At the left of a granulator a hood covers the blower. It is open below, and from there a hand could reach the drive belts. This part closes it. Coordinates in mm: x right (the hood lies at negative x), y back, z up from the floor.

- Two posts carry it, with facing sides at y = 14 and y = 466, from x = -497 to about -430 at this height.
- At its inner end is a bar, x = -436 to -424, with its underside at z = 123.
- The hood drops over it from above. Its inner faces are at x = -736, y = 2 and y = 478, and its outer lower edge is at z = 120.
- The blower's casing ends at z = 124.
- It must bear a 200 N push at its outer edge.
- Painted; touched by hands; 150 needed yearly.

A flat plate does this, laser-cut from 3 mm S235 and welded to posts and bar. It lies from z = 120 to 123: level with the hood's edge, against the bar's underside, and 1 below the blower.

The outline has two widths. Between the posts it is 452 wide and fills the space from face to face, so the welds have no gap to bridge. Beyond them, from x = -498 to -734, it widens to 472. That leaves 2 to the hood on three sides, so the hood drops on without catching. The inner end stops at the middle of the bar.

The outer part is a cantilever. The posts hold only the plate's sides, so its middle bends from the bar, 298 from the outer edge. Without the posts' help a 200 N push gives 200 x 298 / (452 x 3² / 6) = 88 MPa, well below the 235 at which S235 yields, and about 8 mm of sag. In 2 mm sheet the sag would be 28.

The edges are brushed to a 0.3 break.

CAD program (CadQuery, mm):

```python
"""Hood floor."""

import cadquery as cq

HALF = 450
SHEET = 2
WALL = 3
EDGE_BREAK = 0.3  # brushed all round, as hands touch the plate
UNDER = 135
DECK_THICK = 6
DECK_HALF = HALF - SHEET
HOOD_X = -738
HOOD_DEPTH = 480
HOOD_POST, HOOD_POST_X, HOOD_RAIL, HOOD_RAIL_X = 12, -497, 12, 2 * DECK_THICK - DECK_HALF
HOOD_FLOOR_Y = (SHEET + HOOD_POST, HOOD_DEPTH - SHEET - HOOD_POST)

outer = HOOD_X + 2 * SHEET
inner = HOOD_RAIL_X + HOOD_RAIL / 2
notch = HOOD_POST_X - 1
front, back = HOOD_FLOOR_Y

result = (
    cq.Workplane("XY", origin=(0, 0, UNDER - HOOD_RAIL - WALL))
    .polyline([
        (outer, 2 * SHEET),
        (notch, 2 * SHEET),
        (notch, front),
        (inner, front),
        (inner, back),
        (notch, back),
        (notch, HOOD_DEPTH - 2 * SHEET),
        (outer, HOOD_DEPTH - 2 * SHEET),
    ])
    .close()
    .extrude(WALL)
    .faces("|Z")
    .edges()
    .chamfer(EDGE_BREAK)
)
```
